Please design the body that holds a robot arm's last two joints. J6's axis is y, through the origin; J7's runs along x at z = 64.

Each module has a Ø88 flange 9 mm thick that stays outside, a Ø71 pilot, and eight M3 screws on Ø79 that want 6.5 mm of thread, at 7.5° and every 45° (J6: from +x toward +z; J7: from −z toward +y). The flanges' backs lie at y = −52 and x = 57. J7's carries a light ring of Ø92, whose lead comes out 39.5 mm from the axis, 105° from −z toward −y.

Caps continue the body from y = 35 and x = −6, each on three M3 screws on Ø79 at 60, 180 and 300° (J6: from +z toward +x; J7: from −z toward +y).

Stay within 135 mm of J6's axis and short of y = −53. Peak torque is 49 Nm. 120 a year, wiped with disinfectant.

The modules cross 64 mm apart, so the body becomes two short barrels grown into one another. I cast it in A356 in a sand mould with an inner core, then mill the four faces where flanges and caps sit, and paint it. Left plain, they would meet outside in a sharp groove of about 60°, which casts badly in sand and which a cloth can't clean. So the groove has a 3 mm radius, which ends at the caps' faces.

J6's barrel starts at Ø88, flush with the flange, and widens slightly toward its cap. J7's is Ø92, flush with the light ring. Walls are 4 mm. In a plain barrel of that size 49 Nm makes only about 1 MPa of shear.

A collar behind each flange carries the pilot and the M3 threads. Bosses inside the rims hold the caps' screws, with 6 mm of grip. J7's two lower cap screws pass J6's barrel where J7's hollow has already opened its wall, at least 1 mm clear of the edge. Ø6 cuts trim that edge by up to 0.5 mm, for the Ø5.6 tubes that the cap has round these screws. A 3 mm hole takes the light's lead. Where the barrels meet inside J7's cap, a small notch removes a feather edge.

CAD program (CadQuery, mm):

```python
"""Wrist."""

import cadquery as cq

WRIST_OFFSET = 64  # J6 to J7
J6_Y = -61
J7_X = 66
PITCH = 0.5
LEAD_IN = 0.5  # chamfers
FLANGE_D, FLANGE_T = 88, 9
SCREW, SCREW_L, MOUNT_PCD = 3, 12, 79
PILOT_D, LUG_H = 71, 12
MOUNT_START = 22.5
SINK = SCREW + 0.5  # depth of the flange's counterbores
FLANGE_GRIP = SCREW_L - FLANGE_T + SINK  # how far each screw goes into its thread
WALL = 4
COLLAR_RING = 6
BOSS_L = 14
PITCH_FRONT_R, PITCH_SEAM_Y, PITCH_REAR_Y, PITCH_REAR_R = 44, 35, 92, 47
ROLL_R, ROLL_SEAM_X, ROLL_REAR_X = 46, -6, -78
WRIST_CAP_PCD = 79
WRIST_CAP_GRIP = 6
WRIST_NOTCH = (17, 10, 18)  # takes a feather edge off the J6 barrel, inside the roll cap
GROOVE_R = 3  # in the groove where the barrels meet outside, for the sand mould and for wiping
GROOVE_SINK = 0.05  # its metal starts this far under the barrels' skins, so that it cuts them cleanly and doesn't just touch them
GROOVE_ROOM, GROOVE_Z = (56, 85, 45), 10  # the block that holds the groove, from the caps' faces inward, and its underside
HALF_TURN = ((0, 0, 0), (0, 1, 0), 180)  # keeps the line where the J6 barrel's turned surface closes out of the groove
LIGHT_LEAD_R = 39.5
LIGHT_LEAD_ANGLE = -45
J6_SEAT = cq.Plane(cq.Location((0, J6_Y, 0), (1, 0, 0), 90) * cq.Location((0, 0, 0), (0, 0, 1), 30))
J7_SEAT = cq.Plane(cq.Location((J7_X, 0, WRIST_OFFSET), (0, 1, 0), 90) * cq.Location((0, 0, 0), (0, 0, 1), -60))
ALONG_Y = cq.Plane((0, 0, 0), (0, 0, 1), (0, 1, 0))
ALONG_X = cq.Plane((0, 0, WRIST_OFFSET), (0, 0, -1), (1, 0, 0))


def turned(*corners, at):
    """Turns the (radius, z) corners about the z of that plane."""
    side = cq.Plane(at.origin, at.xDir, at.yDir * -1)
    return cq.Workplane(side).polyline(corners).close().revolve(360, (0, 0, 0), (0, 1, 0))


def tapped(places, grip):
    """Blind threads from those places down, for screws that go in so far."""
    # A thread runs on past the screw's tip, and its tap drill past the thread.
    thread, hole, core = grip + 2 * PITCH, grip + 4.5 * PITCH, (SCREW - PITCH) / 2
    tool = turned(
        (0, 0), (SCREW / 2, 0), (SCREW / 2, -thread), (core, -thread), (core, -hole), (0, -hole - 0.36 * core),
        at=cq.Plane.named("XY"),
    ).val()
    return places.eachpoint(lambda spot: tool.moved(spot), True)


def taper(x, x0, r0, x1, r1):
    return r0 + (r1 - r0) * (x - x0) / (x1 - x0)


def pitch_barrel(wall=0, end=PITCH_REAR_Y):
    """The J6 barrel from its flange to that value of y."""
    start = J6_Y + FLANGE_T
    r = taper(end, start, PITCH_FRONT_R, PITCH_REAR_Y, PITCH_REAR_R) - wall
    return turned((0, start), (PITCH_FRONT_R - wall, start), (r, end), (0, end), at=ALONG_Y)


def roll_barrel(wall=0, end=ROLL_REAR_X):
    """The J7 barrel from its flange to that value of x."""
    start, r = J7_X - FLANGE_T, ROLL_R - wall
    return turned((0, start), (r, start), (r, end), (0, end), at=ALONG_X)


def collar(seat):
    """The metal that a module's flange is screwed to: a ring that runs out into the wall, and a boss for each screw."""
    r, back = PILOT_D / 2, -FLANGE_T - COLLAR_RING
    ring = turned((0, 8), (r + 19, 8), (r + 19, back - 8), (r, back), (0, back), at=seat)
    lug_w = 2 * SCREW + 1
    lugs = (
        cq.Workplane(seat)
        .workplane(offset=-FLANGE_T)
        .polarArray(MOUNT_PCD / 2 + 4, MOUNT_START, 360, 8)
        .slot2D(8 + lug_w, lug_w)
        .extrude(-LUG_H)
    )
    return ring.union(lugs)


def module_room(seat):
    """The bores for a module's flange and for its lugs."""
    r, skirt, face = PILOT_D / 2, FLANGE_D / 2 + 0.5, -FLANGE_T
    return turned(
        (0, 8), (skirt, 8), (skirt, face), (r + LEAD_IN, face), (r, face - LEAD_IN),
        (r, face - COLLAR_RING - 1), (0, face - COLLAR_RING - 1),
        at=seat,
    )


def module_seat(link, seat):
    """Machines a link for a module."""
    screws = cq.Workplane(seat).workplane(offset=-FLANGE_T).polarArray(MOUNT_PCD / 2, MOUNT_START, 360, 8)
    return link.cut(module_room(seat)).cut(tapped(screws, FLANGE_GRIP))


PITCH_CAP_SCREWS = (
    cq.Workplane(cq.Plane((0, PITCH_SEAM_Y, 0), (0, 0, 1), (0, 1, 0)))
    .polarArray(WRIST_CAP_PCD / 2, 60, 360, 3)
)
ROLL_CAP_SCREWS = (
    cq.Workplane(cq.Plane((ROLL_SEAM_X, 0, WRIST_OFFSET), (0, 0, -1), (-1, 0, 0)))
    .polarArray(WRIST_CAP_PCD / 2, 60, 360, 3)
)


def wrist_groove():
    """The metal that rounds the groove between the barrels. It ends at the caps' faces."""
    block = (
        cq.Workplane("XY", origin=(ROLL_SEAM_X, PITCH_SEAM_Y - GROOVE_ROOM[1], GROOVE_Z))
        .box(*GROOVE_ROOM, centered=False)
    )
    return (
        pitch_barrel(GROOVE_SINK)
        .rotate(*HALF_TURN)
        .union(roll_barrel(GROOVE_SINK))
        .edges()
        .filter(lambda e: e.geomType() == "BSPLINE")
        .fillet(GROOVE_R)
        .intersect(block)
    )


def wrist_skin():
    return (
        pitch_barrel(end=PITCH_SEAM_Y)
        .rotate(*HALF_TURN)
        .union(roll_barrel(end=ROLL_SEAM_X))
        .union(wrist_groove())
    )


def wrist_room():
    """The hollow of both barrels, which runs on into the caps."""
    length, width, height = WRIST_NOTCH
    notch = (
        cq.Workplane("XY", origin=(ROLL_SEAM_X - length, PITCH_SEAM_Y + 1 - width, PITCH_REAR_R - height))
        .box(length, width, height, centered=False)
    )
    room = (
        pitch_barrel(WALL)
        .cut(collar(J6_SEAT))
        .union(roll_barrel(WALL).cut(collar(J7_SEAT)))
        .union(notch)
    )
    for screws in (PITCH_CAP_SCREWS, ROLL_CAP_SCREWS):
        room = room.cut(screws.circle(4.2).extrude(-BOSS_L))
    return room


wrist = wrist_skin().cut(wrist_room())
wrist = module_seat(wrist, J6_SEAT)
wrist = module_seat(wrist, J7_SEAT)
for screws in (PITCH_CAP_SCREWS, ROLL_CAP_SCREWS):
    wrist = wrist.cut(tapped(screws, WRIST_CAP_GRIP))
    wrist = wrist.cut(screws.circle(3).extrude(20))  # the lower screws pass the other barrel's wall

light_lead = (
    cq.Workplane(J7_SEAT)
    .workplane(offset=-FLANGE_T)
    .polarArray(LIGHT_LEAD_R, LIGHT_LEAD_ANGLE, 360, 1)
    .circle(1.5)
    .extrude(-LUG_H)
)

result = wrist.cut(light_lead)
```
